Design a throwaway 1.5 mL lab tube with a snap cap that can't be lost, 50 million a year, with no hand assembly. It hangs in an 11.0 mm rotor pocket by a flange 13 mm across and 1.2 thick; measured from the rim, the tip lies 39 to 40.6 mm down, and the last 18 mm taper about 9 degrees a side to a round end. Full of watery sample it is spun at 25,000 g in a 45 degree rotor, and it must not leak. A gloved thumb shuts the cap with under 50 N and opens it with under 30 N, and a 0.8 mm needle must be able to pierce the shut cap. Users read the volume on the wall. It is stored at -80 °C and autoclaved open at 121 °C.

With no assembly allowed, tube, strap and cap are one injection moulding. Polypropylene suits it: it folds as a hinge and stands 121 °C.

The barrel wall is 0.9. Thinner, the spin's pressure nears yield; at 1.1, the 1.5 mL level would rise into the plug.

The plug is a hollow 0.6 skirt with a 9.15 bead. It passes an 8.9 land and seats in a 9.0 groove, 0.15 tight. The groove is only 0.05 deep, because a deeper one needs a bigger bead and more thumb force. A wide, rounded mouth catches the plug as it swings in tilted.

The strap thins to a 0.3 web, 2.5 long, which rolls up with the tapers' thin ends. Ribs and a 1.4 plate stiffen the nose behind the thumb lip. The needle meets a 0.35 membrane.

The cap is moulded flat, so plug and bore draw together. The volume marks are ramped to slide out of the cavity. Without figures a user can't tell which volume a mark stands for, so 0.1, 0.5, 1.0 and 1.5 stand in the gaps between the paired ticks, 2 mm high, 0.08 proud and ramped likewise. Their strokes lie 0.1 apart, each a plain band like the ticks.

The part in FreeCAD (millimetres):

```python
"""Tube. The one moulding; flat: as it leaves the mould, before its hinge is flexed.

Heights run up from the outside of the tip, at z = 0; the rim's top is at z = 40.
"""

import FreeCAD as App
import Part
from FreeCAD import Vector
from math import acos, atan2, cos, radians, sin, sqrt, tan

LENGTH = 40
RIM_D, RIM_T = 13, 1.2
COLLAR_D, COLLAR_H = 10.8, 3
BARREL_D, WALL = 10.7, 0.9
CONE_H, TIP_R, SHOULDER_R = 18, 2.8, 12
FLOOR_T = 1.1  # the wall thickens down the cone to this, as the spin's pressure rises
GATE_FLAT_D = 1.6  # on the tip, round the gate's mark
EDGE_R, DRAFT = 0.2, 0.5
LEAD_IN, LEAD_IN_H = 0.5, 2.7  # a long, easy ramp for the bead
PLUG_D, PLUG_H, PLUG_WALL = 8.8, 4, 0.6
BEAD_D, BEAD_BACK = 9.15, 15  # the skirt flares at this angle to a round bead that holds and seals; 0.25 tight as it passes the bore
SQUEEZE, GROOVE_FLOOR = 0.15, 0.3  # locking groove, so much under the bead's diameter and so far past its crest
PLATE_T = 1.1
BORDER_W, BORDER_H = 0.7, 0.6
RIB_W, RIB_PITCH = 0.6, 2.6  # two ribs from the plug to the nose
NOSE_T, NOSE_RAMP = 1.4, 3  # beside them the plate rises to this, to carry the thumb's push
NOSE_R, LIP_REACH, BORDER_REACH, TAIL_REACH, TAIL_W = 5, 9.3, 8.3, 7, 3.6
DISH_D, DISH_H, WELL_D = 4.8, 0.2, 3
MEMBRANE_D, MEMBRANE_T = 2, 0.35  # for a needle
HINGE_REACH, STRAP_W = 10.3, 3.2
WEB_T, WEB_L = 0.3, 2.5
OPEN, KINK_L = 150, 0.8  # once flexed, the cap rests so far from shut, on a kink in the middle of the web
LEVELS = {0.1: 8.6, 0.25: 13.5, 0.5: 18.6, 0.75: 22.9, 1.0: 27.1, 1.25: 31.2, 1.5: 35.3}
MAIN_LEVELS = (0.1, 0.5, 1.0, 1.5)
TICK_W, TICK_H, TICK_ARC, LINE_ARC = 0.6, 0.08, 28, 66
FIGURE_PITCH = 1.15
# The strokes of each figure, as left, right, low and high from its middle; 0.1 apart, so that each is a plain ramped band
STROKES = {
    "0": ((-0.7, -0.35, -1, 1), (0.35, 0.7, -1, 1), (-0.25, 0.25, 0.65, 1), (-0.25, 0.25, -1, -0.65)),
    "1": ((-0.175, 0.175, -1, 1),),
    "5": ((-0.25, 0.7, 0.65, 1), (-0.7, -0.35, -0.175, 1), (-0.25, 0.25, -0.175, 0.175),
          (0.35, 0.7, -1, 0.175), (-0.7, 0.25, -1, -0.65)),
    ".": ((-0.175, 0.175, -1, -0.65),),
}
PATCH_Z, PATCH_L, PATCH_H, PATCH_ARC = 28, 12, 0.02, 74
TAPER = tan(radians(DRAFT))
RIM_Z, COLLAR_Z = LENGTH - RIM_T, LENGTH - COLLAR_H
SHOULDER = Vector(BARREL_D / 2 - (COLLAR_Z - CONE_H) * TAPER, CONE_H)
TIP_CENTRE = Vector(0, sqrt(TIP_R**2 - (GATE_FLAT_D / 2) ** 2))
CAP_T = PLATE_T + BORDER_H
BEAD_R = PLUG_WALL / 2
BEAD_Z = PLATE_T + PLUG_H - BEAD_R
GROOVE_Z = LENGTH + CAP_T - BEAD_Z
ARM = HINGE_REACH - KINK_L / 2
BEND = 180 - OPEN
BEND_R = KINK_L / radians(BEND)
ORIGIN, X, Y, Z = Vector(0, 0, 0), Vector(1, 0, 0), Vector(0, 1, 0), Vector(0, 0, 1)
BEND_CENTRE = Vector(-ARM, 0, RIM_Z + BEND_R)
CAP_FLAT = App.Placement(Vector(-2 * HINGE_REACH, 0, RIM_Z), App.Rotation())
CAP_REST = App.Placement(BEND_CENTRE, App.Rotation(Y, BEND)) * App.Placement(Vector(-ARM, 0, -BEND_R), App.Rotation())


def touch(point, r, centre):
    """Where a line from the point touches the circle, on the clockwise side."""
    d = point - centre
    angle = atan2(d.y, d.x) - acos(r / d.Length)
    return centre + Vector(r * cos(angle), r * sin(angle))


def arc(start, end, centre):
    """The short arc about the centre, as its start, middle and end."""
    middle = (start + end) * 0.5 - centre
    return (start, centre + middle * ((start - centre).Length / middle.Length), end)


def tangent_centre(start, tangent, end):
    """The centre of the arc that leaves the start along the tangent and runs to the end."""
    chord = end - start
    across = chord - tangent * (chord.dot(tangent) / tangent.dot(tangent))
    return start + across * (chord.dot(chord) / (2 * chord.dot(across)))


def rounded(before, corner, after, r):
    """The arc that rounds the corner between two lines."""
    a, b = (before - corner).normalize(), (after - corner).normalize()
    half = a.getAngle(b) / 2
    inward = (a + b).normalize()
    reach = r / tan(half)
    return (corner + a * reach, corner + inward * (r / sin(half) - r), corner + b * reach)


def profile(*path):
    """A closed wire through points and arcs, with lines between them."""
    parts = [part if isinstance(part, tuple) else (part,) for part in path]
    edges = []
    for before, part in zip(parts[-1:] + parts[:-1], parts):
        if not before[-1].isEqual(part[0], 1e-7):
            edges.append(Part.LineSegment(before[-1], part[0]).toShape())
        if len(part) == 3:
            edges.append(Part.Arc(*part).toShape())
    return Part.Wire(edges)


def upright(wire):
    """The face of a profile, stood up so that its y runs along z."""
    return Part.Face(wire).rotated(ORIGIN, X, 90)


def bore(z):
    """The point of the drafted bore at height z."""
    return Vector(BARREL_D / 2 - WALL + (z - COLLAR_Z) * TAPER, z)


TIP_END = touch(SHOULDER, TIP_R, TIP_CENTRE)


def skin(z, proud):
    """The point at height z that stands so far proud of the outside."""
    slope = TAPER if z > CONE_H else (SHOULDER.x - TIP_END.x) / (CONE_H - TIP_END.y)
    return Vector(SHOULDER.x + (z - CONE_H) * slope + proud, z)


def relief(z, length, proud, middle, arc_angle):
    """A low band on the wall about height z and the angle middle; the cavity slides off over its ramped edges."""
    low, high = z - length / 2, z + length / 2
    band = upright(profile(skin(low - EDGE_R, -EDGE_R), skin(low + proud, proud),
                           skin(high - proud, proud), skin(high + EDGE_R, -EDGE_R)))
    return band.rotated(ORIGIN, Z, middle - arc_angle / 2).revolve(ORIGIN, Z, arc_angle)


def bar(start, end, width, low, high):
    """A bar along x, with drafted sides that stand so wide at the bottom."""
    base, top = width / 2, width / 2 - (high - low) * TAPER
    corners = [Vector(start, -base, low), Vector(start, base, low), Vector(start, top, high), Vector(start, -top, high)]
    return Part.Face(Part.makePolygon(corners + corners[:1])).extrude(Vector(end - start, 0, 0))


def strap(root, thick):
    """Half of the strap, from its root out along +x: flat below, and tapered above in one arc that runs into the web."""
    start = root - thick / 2
    land, top = Vector(HINGE_REACH - WEB_L / 2, WEB_T), Vector(root, thick)
    side = upright(profile(Vector(start, 0), Vector(ARM, 0), Vector(ARM, WEB_T),
                           arc(land, top, tangent_centre(land, Vector(-1, 0), top)), Vector(start, thick)))
    side = side.translated(Vector(0, -STRAP_W, 0)).extrude(Vector(0, 2 * STRAP_W, 0))
    return bar(start, ARM, STRAP_W, 0, thick).common(side)


def cap_outline(reach, inset=0):
    """The rim's circle, drawn out to a round nose at -reach and to the strap's root."""
    r, nose_r, tail = RIM_D / 2 - inset, NOSE_R - inset, TAIL_REACH - inset
    nose = Vector(NOSE_R - reach, 0)
    lean = acos((r - nose_r) / nose.x)
    across = Vector(cos(lean), -sin(lean))
    normal = touch(Vector(TAIL_REACH, -TAIL_W / 2), RIM_D / 2, ORIGIN) * (2 / RIM_D)
    root = Vector(tail, (r - tail * normal.x) / normal.y)
    back, side, cheek = normal * r, across * r, nose + across * nose_r

    def flip(p):
        return Vector(p.x, -p.y)

    return profile(root, arc(back, side, ORIGIN), arc(cheek, flip(cheek), nose),
                   arc(flip(side), flip(back), ORIGIN), flip(root))


def drafted(reach, inset, low, high, taper=TAPER):
    """The cap's outline as a solid between two heights, drafted from the height EDGE_R."""
    wires = [cap_outline(reach, inset + (z - EDGE_R) * taper).translated(Vector(0, 0, z)) for z in (low, high)]
    return Part.makeLoft(wires, True, True)


def plug():
    """The skirt: one even wall that flares to the sealing bead."""
    back = radians(BEAD_BACK)
    crest, across = Vector(BEAD_D / 2 - BEAD_R, BEAD_Z), Vector(BEAD_R * cos(back), -BEAD_R * sin(back))
    neck_z, mitre = BEAD_Z - (BEAD_D - PLUG_D) / 2 / tan(back), BEAD_R * tan(back / 2)
    outer, inner, lean = PLUG_D / 2, PLUG_D / 2 - PLUG_WALL, (neck_z - PLATE_T) * TAPER
    skirt = profile(Vector(outer, neck_z - mitre), Vector(outer + lean, PLATE_T),
                    Vector(inner - lean, PLATE_T), Vector(inner, neck_z + mitre),
                    (crest - across, crest + Vector(0, BEAD_R), crest + across))
    return upright(skirt).revolve(ORIGIN, Z, 360)


def cap():
    """The cap with its half of the strap, lying on its writing face."""
    plug_r = PLUG_D / 2 - BEAD_R
    # Plate with the thumb lip
    plate = drafted(LIP_REACH, 0, 0, PLATE_T)
    plate = plate.makeFillet(EDGE_R, [e for e in plate.Edges if e.BoundBox.ZMax < EDGE_R])
    # Border and the ribs behind the lip, which land on the rim
    rib = bar(-BORDER_REACH, -sqrt(plug_r**2 - (RIB_PITCH / 2) ** 2), RIB_W, EDGE_R, CAP_T)
    ribs = [rib.translated(Vector(0, y, 0)) for y in (-RIB_PITCH / 2, RIB_PITCH / 2)]
    pockets = drafted(BORDER_REACH, EDGE_R + BORDER_W, PLATE_T, CAP_T, -TAPER).cut(ribs)
    border = drafted(BORDER_REACH, EDGE_R, PLATE_T, CAP_T).cut(pockets)
    # Floor of the pockets, rising toward the nose
    tail, foot = Vector(TAIL_REACH, PLATE_T), Vector(0, PLATE_T)
    head, nose = Vector(-NOSE_RAMP, NOSE_T), Vector(-LIP_REACH, NOSE_T)
    ramp = upright(profile(Vector(TAIL_REACH, EDGE_R), tail, rounded(tail, foot, head, 2 * NOSE_RAMP),
                           rounded(foot, head, nose, 2 * NOSE_RAMP), nose, Vector(-LIP_REACH, EDGE_R)))
    ramp = ramp.translated(Vector(0, -RIM_D / 2, 0)).extrude(Vector(0, RIM_D, 0))
    inside = Part.Face(cap_outline(BORDER_REACH, BORDER_W)).extrude(Vector(0, 0, CAP_T))
    ramp = ramp.common(inside).cut(Part.makeCylinder(plug_r, CAP_T))
    # Plug, and fillets at the roots of all that stands on the plate
    part = plate.fuse([border, ramp, plug()]).removeSplitter()
    floors = [f for f in part.Faces
              if f.BoundBox.ZMin > PLATE_T - EDGE_R / 2 and f.BoundBox.ZMax < NOSE_T + EDGE_R / 2
              and f.BoundBox.XMin > -BORDER_REACH]  # all but the lip
    edges = [e for f in floors for e in f.Edges]
    roots = [e for e in edges if sum(e.isSame(other) for other in edges) == 1]  # not the smooth ones between floors
    part = part.makeFillet(EDGE_R, roots)
    # Stepped dish down to the piercing membrane
    dish = profile(Vector(0, MEMBRANE_T), Vector(MEMBRANE_D / 2, MEMBRANE_T), Vector(WELL_D / 2, PLATE_T - DISH_H),
                   Vector(DISH_D / 2 - DISH_H, PLATE_T - DISH_H), Vector(DISH_D / 2, PLATE_T), Vector(0, PLATE_T))
    part = part.cut(upright(dish).revolve(ORIGIN, Z, 360))
    return part.fuse(strap(TAIL_REACH, PLATE_T)).removeSplitter()


flat = False

floor_r, groove_r = TIP_R - FLOOR_T, (BEAD_D - SQUEEZE) / 2
floor_centre = Vector(0, FLOOR_T + floor_r)
floor_end = touch(bore(CONE_H), floor_r, floor_centre)
mouth, step = Vector(bore(LENGTH).x + LEAD_IN, LENGTH), (COLLAR_D - BARREL_D) / 2
flank = (groove_r - bore(GROOVE_Z).x) / tan(radians(BEAD_BACK))

# Tip, cone, barrel, collar and rim; inside, the rounded lead-in, the land, and the groove,
# on whose upper flank the bead bears as the border lands
barrel_top, collar_low = Vector(BARREL_D / 2, COLLAR_Z), Vector(COLLAR_D / 2, COLLAR_Z + step)
collar_top = Vector(COLLAR_D / 2 + (RIM_Z - COLLAR_Z) * TAPER, RIM_Z)
rim_low, rim_top = Vector(RIM_D / 2, RIM_Z), Vector(RIM_D / 2 - RIM_T * TAPER, LENGTH)
land_top = bore(LENGTH - LEAD_IN_H)
lead_centre = tangent_centre(land_top, Vector(TAPER, 1), mouth)
lead_r = (mouth - lead_centre).Length
# The mouth's edge is rounded between the rim's face and the lead-in
edge_z = LENGTH - EDGE_R
edge_centre = Vector(lead_centre.x - sqrt((lead_r - EDGE_R) ** 2 - (edge_z - lead_centre.y) ** 2), edge_z)
edge_end = lead_centre + (edge_centre - lead_centre) * (lead_r / (lead_r - EDGE_R))
groove_top, groove_low = Vector(groove_r, GROOVE_Z), Vector(groove_r, GROOVE_Z - GROOVE_FLOOR)
groove_end = bore(GROOVE_Z - GROOVE_FLOOR - flank)
section = profile(
    Vector(0, FLOOR_T),
    Vector(0, 0),
    arc(Vector(GATE_FLAT_D / 2, 0), TIP_END, TIP_CENTRE),
    rounded(TIP_END, SHOULDER, barrel_top, SHOULDER_R),
    barrel_top,
    collar_low,
    rounded(collar_low, collar_top, rim_low, EDGE_R),
    rounded(collar_top, rim_low, rim_top, EDGE_R),
    rounded(rim_low, rim_top, mouth, EDGE_R),
    arc(Vector(edge_centre.x, LENGTH), edge_end, edge_centre),
    arc(edge_end, land_top, lead_centre),
    bore(GROOVE_Z + flank),
    groove_top,
    groove_low,
    groove_end,
    rounded(groove_end, bore(CONE_H), floor_end, SHOULDER_R),
    arc(floor_end, Vector(0, FLOOR_T), floor_centre),
)
tube = upright(section).revolve(ORIGIN, Z, 360)

# Scale on the front: a pair of ticks at each main level, one line at the levels between
marks = []
aside = (LINE_ARC + TICK_ARC) / 2
for ml, z in LEVELS.items():
    for turn, sweep in ((-aside, TICK_ARC), (aside, TICK_ARC)) if ml in MAIN_LEVELS else ((0, LINE_ARC),):
        marks.append(relief(z, TICK_W, TICK_H, turn - 90, sweep))
# Figures in the gaps between the paired ticks
for ml in MAIN_LEVELS:
    z = LEVELS[ml]
    per_mm = 1 / radians(skin(z, 0).x)  # degrees round the wall
    for place, figure in enumerate(str(ml)):
        for left, right, low, high in STROKES[figure]:
            across = (place - 1) * FIGURE_PITCH + (left + right) / 2
            marks.append(relief(z + (low + high) / 2, high - low, TICK_H, across * per_mm - 90, (right - left) * per_mm))
# Writing patch
marks.append(relief(PATCH_Z, PATCH_L, PATCH_H, 90, PATCH_ARC))

# Strap, flush with the face on which the rim seats; the middle of its web; the cap
tube_strap = strap(RIM_D / 2, RIM_T).rotated(ORIGIN, Z, 180).translated(Vector(0, 0, RIM_Z))
web = min(tube_strap.Faces, key=lambda f: f.CenterOfMass.x)
if flat:
    kink = web.extrude(Vector(-KINK_L, 0, 0))
else:
    kink = web.revolve(BEND_CENTRE, Y, BEND)
placed_cap = cap().transformed((CAP_FLAT if flat else CAP_REST).toMatrix())

result = tube.fuse(marks + [tube_strap, kink, placed_cap]).removeSplitter()
Part.show(result)
```
